Service staff add helium through a hand valve behind a steel panel. Please design its body.

Datum is the panel's front face, on the axis of its 12.6 hole; the sheet is 1.52 thick. In front, a washer and an M12 x 1 nut, 4 high together, clamp the body, and an M12 x 1 gland nut goes on after them. The stem has an M6 x 0.75 thread and a cone that narrows from 4.3 to 3; shut, the cone is 4 across at 15 behind the face. It opens two turns. A PTFE packing, 8 outside, begins 8 in front.

Behind the panel, two copper tubes of 6.35 are brazed in. The machine's tube comes from below, 20 behind the face; the filling port's leaves upward, 11 behind. They end 4.5 from the axis. Pressure is 29.6 bar at most, torque 0.5 N m. 2,000 a year.

Everything along the axis should be true to one centre, or the cone closes on one side only. So seat, stem thread and packing bore are cut in one chucking, from 19 mm square brass bar. Brass turns easily and takes the braze.

The square stays behind the panel. Its flats give the side ports a flat face, and 26.5 mm of length hold both. The front is turned to 12 mm and threaded M12 x 1 for 14 mm, which serves the panel nut and the gland nut alike.

The seat is the edge of a 4 mm hole, 15 mm behind the face. The machine's port enters below it and the filling port above, so the shut cone keeps the machine's pressure off the packing. Each port is a socket 6.5 mm wide and 5 mm deep, with a 3 mm passage inward. The packing's 8 mm bore is 6 mm deep. About 1.4 mm of wall remain there under the outer thread, the thinnest place between the gas and the open air. Inside, only 0.9 mm part the floor of the filling port's socket from the stem's bore, but there the same gas stands on both sides.

CAD program (OpenSCAD, mm):

```openscad
// Valve body.

$fn = 96;

FRAME_T = 1.52;
BRANCH_DEPTH = 20;
LINK_DEPTH = 11;
VALVE_W = 19.05;
VALVE_L = 28;
VALVE_THREAD = 12;
VALVE_SEAT = 15;
SMALL_SOCKET = 5;
CHARGE_SOCKET_D = 6.5;
CHARGE_PASSAGE_D = 3;

BONNET_TOP = 14;
PACKING_Z = 8;
PACKING_D = 8;
SEAT_D = 4;
STEM_D = 6;
minor = 5.2;  // the hole in which the stem's M6 x 0.75 thread is cut

eps = 0.01;

// Revolves corners (diameter, z) about z.
module turned(profile) {
    rotate_extrude()
        polygon([for (p = profile) [p[0] / 2, p[1]]]);
}

// Braze socket in a flat of the body, drilled on to its axis; it runs along z.
module side_port(socket_d, sunk, passage, width) {
    floor_z = width / 2 - sunk;
    turned([
        [0, floor_z - 0.3 * socket_d],
        [socket_d, floor_z],
        [socket_d, width / 2 + eps],
        [0, width / 2 + eps]
    ]);
    cylinder(d = passage, h = width / 2);
}

module charge_port() {
    side_port(CHARGE_SOCKET_D, SMALL_SOCKET, CHARGE_PASSAGE_D, VALVE_W);
}

difference() {
    union() {
        translate([-VALVE_W / 2, -VALVE_W / 2, -VALVE_L])
            cube([VALVE_W, VALVE_W, VALVE_L - FRAME_T]);
        translate([0, 0, -FRAME_T - eps])
            cylinder(d = VALVE_THREAD, h = BONNET_TOP + FRAME_T + eps);
    }

    // seat, stem thread and packing
    turned([
        [0, -BRANCH_DEPTH - 2],
        [SEAT_D, -BRANCH_DEPTH - 2],
        [SEAT_D, -VALVE_SEAT],
        [minor, -VALVE_SEAT],
        [minor, -6],
        [STEM_D, -6],
        [STEM_D, PACKING_Z],
        [PACKING_D, PACKING_Z],
        [PACKING_D, BONNET_TOP + eps],
        [0, BONNET_TOP + eps]
    ]);

    translate([0, 0, -BRANCH_DEPTH])
        rotate([90, 0, 0])
            charge_port();
    translate([0, 0, -LINK_DEPTH])
        rotate([-90, 0, 0])
            charge_port();
}
```
